I need a bearing stand for a small lifting crank, 300 a year. It also carries the crank's gear motor.

Datum: top of a 10 mm steel bridge (z = 0). The crank axis is horizontal at z = 49.5. The bridge has two countersunk M8 holes, 40 mm apart across the axis. The crank's 25 mm journal runs in two 6005 bearings (47 × 12 mm) with a 9.5 mm spacer between them. They must go in from the motor's side. The crank's roller is pressed down with up to 800 N, 48 mm ahead of the line of the M8 holes.

The motor has a 76 mm square face with four M5 threads at 56 × 56 mm and a boss of 46.9 mm diameter and 3 mm length, centred on the axis. It weighs 1.5 kg and gives up to 36 N m. Its screws come from the crank's side. The crank's disc turns 22 mm ahead of the M8 line. The stand may be 80 mm wide and 100 mm high.

The load hangs in front of the foot, so bearings and screws must resist tipping. With bearing centres 21.5 mm apart, the front one carries 800 × 58.5 / 21.5 = 2,180 N, well within a 6005. The foot is 40 mm long with the M8 screws in its middle. Tipping about its front edge pulls each with 800 × 28 / 20 / 2 = 560 N, which threads 18 mm deep in aluminium hold easily.

A casting would need a pattern, so I mill a plain block of 6061, 40 × 76 × 86 mm, and anodise it. One 46.98 mm seat, bored from the motor's side, holds both bearings in line as a press fit. A 3 mm lip with a 41 mm bore stops the front one. The seat's mouth also centres the motor's boss.

The motor's screws pass right through in 5.5 mm holes. They run 1.85 mm from the drilled cores of the M8 threads, so both hole patterns must be held closely.

CAD program (FreeCAD, mm):

```python
"""Lift pedestal.

The origin lies on the crank's axis, in the face toward the crank. y points up and z toward the motor; the bridge's top is at y = -49.5.
"""

import FreeCAD as App
import Part
from FreeCAD import Vector

LENGTH = 1400
SLAB = 10
BRIDGE_Z = 176
BRIDGE_TOP = BRIDGE_Z + SLAB
DROOP = 20
SLEEVE_Z = (122, 230)
TOP_Z = SLEEVE_Z[1] + DROOP
LIFT_THROW = 17
LIFT_ROLLER = 19
LIFT_IDLE = 2
LIFT_Z = TOP_Z - DROOP - LIFT_IDLE - LIFT_ROLLER / 2 + LIFT_THROW
PEDESTAL = (40, 76, 86)
PEDESTAL_PITCH = 40
LIFT_PITCH = 56
LIFT_SEAT = 46.98
LIFT_LIP = 3
PITCH = {3: 0.5, 4: 0.7, 5: 0.8, 6: 1, 8: 1.25, 10: 1.5}  # ISO metric coarse
TAP_DRILL = {3: 2.5, 4: 3.3, 5: 4.2, 6: 5, 8: 6.8}
CLEAR = {3: 3.4, 4: 4.5, 5: 5.5, 6: 6.6, 8: 9, 10: 11}
Y, Z = Vector(0, 1, 0), Vector(0, 0, 1)


def corners(width, length):
    return [(i * width / 2, j * length / 2) for i in (-1, 1) for j in (-1, 1)]


def drill(shape, places, into, d, depth):
    for place in places:
        shape = shape.cut(Part.makeCylinder(d / 2, depth, place, into))
    return shape


def through(shape, points, d):
    """Holes along z, through everything."""
    return drill(shape, [Vector(x, y, -1.5 * LENGTH) for x, y in points], Z, d, 3 * LENGTH)


def tap_blind(shape, places, into, d, depth):
    """A thread of that depth; its tap drill goes three pitches further and ends in a point."""
    core, floor = TAP_DRILL[d], depth + 3 * PITCH[d]
    shape = drill(shape, places, into, d, depth)
    shape = drill(shape, places, into, core, floor)
    for place in places:
        shape = shape.cut(Part.makeCone(core / 2, 0, 0.3 * core, place + into * floor, into))
    return shape


def block(x, y, z):
    """A box between two values of each coordinate."""
    return Part.makeBox(x[1] - x[0], y[1] - y[0], z[1] - z[0], Vector(x[0], y[0], z[0]))


SIDE = (-1, 1)
PEDESTAL_BORE, PEDESTAL_THREAD = 41, 18

foot = BRIDGE_TOP - LIFT_Z
pedestal = block((-PEDESTAL[1] / 2, PEDESTAL[1] / 2), (foot, foot + PEDESTAL[2]), (0, PEDESTAL[0]))
pedestal = through(pedestal, [(0, 0)], PEDESTAL_BORE)
pedestal = drill(pedestal, [Vector(0, 0, LIFT_LIP)], Z, LIFT_SEAT, PEDESTAL[0] - LIFT_LIP)
rim = [e for e in pedestal.Edges
       if isinstance(e.Curve, Part.Circle) and abs(e.CenterOfMass.z - PEDESTAL[0]) < 1e-4]
pedestal = pedestal.makeChamfer(0.5, rim)
pedestal = through(pedestal, corners(LIFT_PITCH, LIFT_PITCH), CLEAR[5])
pedestal = tap_blind(pedestal, [Vector(s * PEDESTAL_PITCH / 2, foot, PEDESTAL[0] / 2) for s in SIDE], Y, 8, PEDESTAL_THREAD)

result = pedestal
Part.show(result)
```
